In a three-pole fuse switch, this part takes 250 A, at no more than 3.5 A/mm², from an M10 cable lug to one blade of an NH1 fuse link, and lets the blade go when it is drawn forwards. Measured from the link's middle and up from the flat plastic seat, the 6 mm thick blade stands on edge from 28 to 48 mm high and ends 66 mm out at the shortest; the M10 bolt is at 87.5 mm, two 4.2 mm screws are at 68.5 mm, 7.5 mm either side of centre, and the seat's cheeks are 36.2 mm apart. A separate steel spring, 37.8 mm wide inside, presses about 110 N on each side of the blade at 35 mm high, a guard leaves room from 39.5 mm out (42.5 mm above a height of 10 mm) and up to 49 mm high, fingers require the blade to be gripped beyond 45 mm, and 180,000 are needed a year.

Jaw and terminal are one piece of copper ETP, so the only joints are the bolt and the blade. At 180,000 a year it comes from a progressive die and is then silver plated.

The strip is 3 mm thick. The strap is 25 mm wide: 75 mm² and 3.3 A/mm². At 2.5 mm thick it would run at 4.0. The tail widens to 36 mm, which leaves 76 mm² beside the 10.5 mm bolt hole and fits between the cheeks.

Where strap and tail meet, screws 7.5 mm either side of centre would miss the limit. From the strap's corners past the two screw holes there would be only 4.8 + 10.5 + 4.8 = 20.1 mm of copper: 60 mm² and 4.1 A/mm², 0.6 too much. So the screw holes are 12 mm either side of centre, which leaves 2.8 + 19.5 + 2.8 = 25.1 mm, 75 mm² and 3.3 A/mm²; the 8 mm screw heads still lie wholly on the tail. The base's designer is asked to move the seat's two screw bosses out by 4.5 mm each, for which there is room between the cheeks; the contact can't be screwed to a seat without that change.

Two leaves rise from the strap, 37 mm apart outside, so the spring passes round them. They lean outwards from 40 to 47 mm, clear of the guard's step and of fingers, and end at 63.5 mm, wholly on the shortest blade. Each has a flat face 11 mm high. With the spring on, the leaves toe in by 1.3 degrees and rest 4.4 mm apart; the blade spreads them until the faces lie flat. The spring accounts for 1 degree of that, so the die forms the leaves, in half-hard strip, to 0.3 degrees and not to the model's 1.3. Tips flared at 35 degrees lead it in.

The model, in CadQuery:

```python
"""Contact. Jaw, as its spring holds it, and strap in one: 75 mm2 or more from lug to blade; the underside is at 0."""

import cadquery as cq
from math import copysign, cos, radians, sin

SCREW_HOLE = 4.5
BLADE_T, BLADE_Z = 6, 50  # BLADE_Z and GUARD_Z count from the mounting plate, 22 below the underside; here they only set a height above the leaves
COPPER_T = 3
STRAP_W = 25
FOOT_Y, JAW_Y = (40, 58), (47, 63.5)  # spans from the link's middle; the leaves lean outwards, out of a finger's reach
JAW_RISE, JAW_SKEW, JAW_ANGLE, JAW_FACE, FLARE_ANGLE, FLARE = 13, (0.5, 9), 70, 11, 35, 4.5
JAW_TOE_IN = 1.3  # degrees: the jaw rests 4.4 open, and a blade spreads it until its faces lie flat
TAIL_W = 36
TAIL_Y = (63.5, 101)
TAIL_R = 2
TERMINAL_Y = 87.5
TERMINAL_HOLE = 10.5
STRAP_SCREWS = ((-12, 68.5), (12, 68.5))  # so far apart that 75 mm2 is left from the strap's corners past the holes
GUARD_Z = BLADE_Z + 23


def lyre(t, r, rise, angle, gap, face, toe_in=0, flare=0):
    """One arm of a jaw or its spring, as (bend, straight) pairs: up, inward, and up again beside the gap."""
    inward = STRAP_W / 2 + r - gap / 2 - (2 * r + t) * (1 - cos(radians(angle)))
    return [(90 + toe_in, rise), (angle, inward / sin(radians(angle))), (-angle - flare, face)]


JAW_ARM = [*lyre(COPPER_T, COPPER_T, JAW_RISE, JAW_ANGLE, BLADE_T, JAW_FACE, JAW_TOE_IN), (-FLARE_ANGLE, FLARE)]


def bent_side(arm, t, r, side):
    """Points along one side of a bent strip: the floor's two ends, then each bend's middle and end and its straight's end."""
    x, z, heading = STRAP_W / 2, t / 2 + side, 0
    points = [(0, z), (x, z)]
    for angle, straight in arm:
        radius = copysign(r + t / 2 - (side if angle > 0 else -side), angle)
        cx, cz = x - radius * sin(heading), z + radius * cos(heading)
        middle = heading + radians(angle) / 2
        heading += radians(angle)
        points.append((cx + radius * sin(middle), cz - radius * cos(middle)))
        x, z = cx + radius * sin(heading), cz - radius * cos(heading)
        points.append((x, z))
        x, z = x + straight * cos(heading), z + straight * sin(heading)
        points.append((x, z))
    return points


def bent_section(arm, t, r):
    """Half of a strip of thickness t, bent up beside a floor as wide as the strap; its underside is at 0."""
    out = bent_side(arm, t, r, -t / 2)
    back = bent_side(arm, t, r, t / 2)[::-1]
    section = cq.Workplane("XZ").moveTo(*out[0]).lineTo(*out[1])
    for i in range(2, len(out), 3):
        section = section.threePointArc(out[i], out[i + 1]).lineTo(*out[i + 2])
    section = section.lineTo(*back[0])
    for i in range(1, len(back) - 1, 3):
        section = section.lineTo(*back[i]).threePointArc(back[i + 1], back[i + 2])
    return section.lineTo(*back[-1]).close()


levels = (
    (FOOT_Y, 0),
    (FOOT_Y, 2 * COPPER_T + JAW_SKEW[0]),
    (JAW_Y, 2 * COPPER_T + JAW_SKEW[1]),
    (JAW_Y, GUARD_Z),
)
outline = [(ys[1], z) for ys, z in levels] + [(ys[0], z) for ys, z in levels[::-1]]
profile = cq.Workplane("YZ").polyline(outline).close().extrude(STRAP_W, both=True)

jaw = (
    bent_section(JAW_ARM, COPPER_T, COPPER_T)
    .extrude(-JAW_Y[1])
    .mirror("YZ", union=True)
    .intersect(profile)
)

strap = (
    cq.Workplane("XY")
    .moveTo(0, (FOOT_Y[0] + TAIL_Y[0]) / 2)
    .rect(STRAP_W, TAIL_Y[0] - FOOT_Y[0])
    .extrude(COPPER_T)
)

tail = (
    cq.Workplane("XY")
    .moveTo(0, sum(TAIL_Y) / 2)
    .rect(TAIL_W, TAIL_Y[1] - TAIL_Y[0])
    .extrude(COPPER_T)
    .edges("|Z")
    .fillet(TAIL_R)
)
holes = (
    cq.Workplane("XY")
    .moveTo(0, TERMINAL_Y)
    .circle(TERMINAL_HOLE / 2)
    .pushPoints(STRAP_SCREWS)
    .circle(SCREW_HOLE / 2)
    .extrude(COPPER_T)
)

result = jaw.union(strap).union(tail.cut(holes))
```
